Inside a rehabilitation glove, under the cloth, a small plate takes the studs of each drive bracket. It is the hard part nearest the finger.

- Two plastic studs, 2.2 mm thick and 9 mm apart along the finger, come through cloth and a 10 mm wide elastic tape. Their ends are melted into heads 4 mm wide and 0.5 mm high on the skin side.
- A foam pad of 11 × 17 mm is glued over the skin side and must cover everything hard.
- Between tape and pad there is room for 2 mm.
- The drive and a snagged air line can pull together with 38 N, 12.5 mm above the cloth. One stud then pulls with about 53 N.
- The tape must not be cut or creased at the plate's edges.
- 114,000 a year.

With 114,000 a year and a size of 10 × 15 mm, this is a moulding for a tool with many cavities. ABS is stiff enough, and the studs' melted heads hold it without glue or metal.

The side toward the tape is crowned at 13 mm radius. The plate is 1.6 mm thick in the middle and 0.6 mm along its sides, so the tape lies over a curve and isn't creased along them. The crown doesn't help at the two ends: the tape runs on over them, and each bend of the finger draws it round them, where a sharp edge would crease and cut it. So the whole edge on the tape's side has a radius of 0.5 mm, corners included. Of the 0.6 mm along the sides, it leaves 0.26 mm upright. The skin side is flat, which suits the pad's glue and the parting line. Corners of 1.5 mm radius keep it inside the pad.

The holes are 2.35 mm, which lets the studs through easily. Counterbores 4.2 mm wide and 0.5 mm deep take the heads flush, so nothing presses through the foam. Below each head 1.1 mm of plastic remains to carry the 53 N.

The part in CadQuery (millimetres):

```python
"""Backer: the plate under the tape. The origin lies on the drive's axis, 14 mm from the crown; Y points to the skin, Z along the finger."""

import math

import cadquery as cq

CLOTH = 1.5
STAY_T = 0.6
HEIGHT = 12.5  # from the drive's axis to the bracket's underside
STUD_PITCH = 9
PINCH, BITE = 0.1, 0.5  # how far the bracket sinks into the cloth, and the plate into tape (STAY) and cloth
ANCHOR_L = 15
BACKER_W, BACKER_T, BACKER_HOLE, BACKER_CROWN = 10, 1.6, 2.35, 13
HEAD_SINK = 0.5
HEAD_ROOM = 4.2
BACK_Y = HEIGHT - PINCH
TIE_Y = BACK_Y + CLOTH
BACKER_Y = TIE_Y + STAY_T - BITE
LINING_Y = BACKER_Y + BACKER_T

# where the crown's arc meets the plate's sides
SIDE_Y = BACKER_Y + BACKER_CROWN - math.sqrt(BACKER_CROWN**2 - (BACKER_W / 2) ** 2)

result = (
    cq.Workplane("XY", origin=(0, 0, -ANCHOR_L / 2))
    .moveTo(-BACKER_W / 2, LINING_Y)
    .lineTo(-BACKER_W / 2, SIDE_Y)
    .threePointArc((0, BACKER_Y), (BACKER_W / 2, SIDE_Y))
    .lineTo(BACKER_W / 2, LINING_Y)
    .close()
    .extrude(ANCHOR_L)
    .edges("|Y")
    .fillet(1.5)
    .faces("<Y")
    .edges()
    .fillet(0.5)  # all round the crown, as the tape bends over its ends
    .copyWorkplane(cq.Workplane("ZX", origin=(0, LINING_Y, 0)))
    .rarray(STUD_PITCH, 1, 2, 1)
    .cboreHole(BACKER_HOLE, HEAD_ROOM, HEAD_SINK)
)
```
